This part passes the clamping force of a transformer bushing from a rubber ring seal to a flat gasket, and keeps the seal in place.

- Datum: its underside, on the stem axis.
- Underneath: a rubber gasket, 127 mm outside and 56 mm bore, on a flat porcelain face from 64 to 128 mm across.
- Stem: 55 mm copper. The part is slid down over its M55 x 3 thread and must not catch.
- On top: the ring seal, 94 mm outside and 55 mm bore. Its lower flank slopes 20 degrees from flat, rising outward. The part must wedge it against the stem.
- A second metal ring above the seal ends 7 mm over this part.
- Force: 18 to 23 kN, with oil at 1 bar inside.
- Outdoors and live at 3 kV.
- 2,000 a year.

Wedging the seal inward takes a conical seat that matches its flank: 20 degrees, 94 mm wide at the mouth and about 7 mm deep. A lip of 10 mm radius lets the rubber bulge over it without being cut.

The disc is 14 mm thick. Below the seat about 6.4 mm of straight bore remains, more than two thread pitches, so the disc slides over the thread without dropping into it. The bore is 55.2 mm. It centres the disc on the stem and leaves rubber only 0.1 mm a side to creep into.

At 128 mm across it covers the whole gasket: 23 kN on about 9,500 mm² is 2.4 MPa. The upper edge is bevelled by 4 mm.

Brass CW617N stands the weather bare and turns well. Hollow bar saves drilling out the core, and seat and bore are cut in one chucking so that they run true.

The model, in build123d:

```python
"""Pressure disc."""

from math import radians, tan
from build123d import *

EDGE = 0.5  # broken edges of turned brass
DISC_D, DISC_H, DISC_BEVEL = 128, 14, 4
CAP_D = 105  # outside of the cap, the second metal ring above the seal
SEAL_D = 94
GLAND_BORE = 55.2  # disc and cap slide over the stem's thread and are centred by the stem
DISC_SEAT = (20, 0, 10)  # cone in degrees from the face, depth of the skirt before it, radius of the lip
STANDING = (Align.CENTER, Align.CENTER, Align.MIN)


def rise(run, angle):
    return run * tan(radians(angle))


def corners(sketch, *points):
    return [sketch.vertices().sort_by_distance(point)[0] for point in points]


def seat_depth(angle, skirt):
    return skirt + rise((SEAL_D - GLAND_BORE) / 2, angle)


def seal_seat(angle, skirt, lip):
    """The hollow for the ring seal, from the face at z = 0 upward."""
    with BuildPart() as hollow:
        with BuildSketch(Plane.XZ) as section:
            mouth, depth = (SEAL_D / 2, 0), seat_depth(angle, skirt)
            wall = [mouth, (SEAL_D / 2, skirt)] if skirt else [mouth]
            Polygon((0, -1), (CAP_D / 2, -1), (CAP_D / 2, 0), *wall, (GLAND_BORE / 2, depth), (0, depth), align=None)
            fillet(corners(section, mouth), lip)
        revolve(axis=Axis.Z)
    return hollow.part


with BuildPart() as disc:
    Cylinder(DISC_D / 2, DISC_H, align=STANDING)
    chamfer(disc.edges().sort_by(Axis.Z)[-1], DISC_BEVEL)
    Hole(GLAND_BORE / 2)
    chamfer(disc.edges().group_by(Axis.Z)[0], EDGE)
    with Locations(Pos(Z=DISC_H) * Rot(X=180)):
        add(seal_seat(*DISC_SEAT), mode=Mode.SUBTRACT)

result = disc.part
```
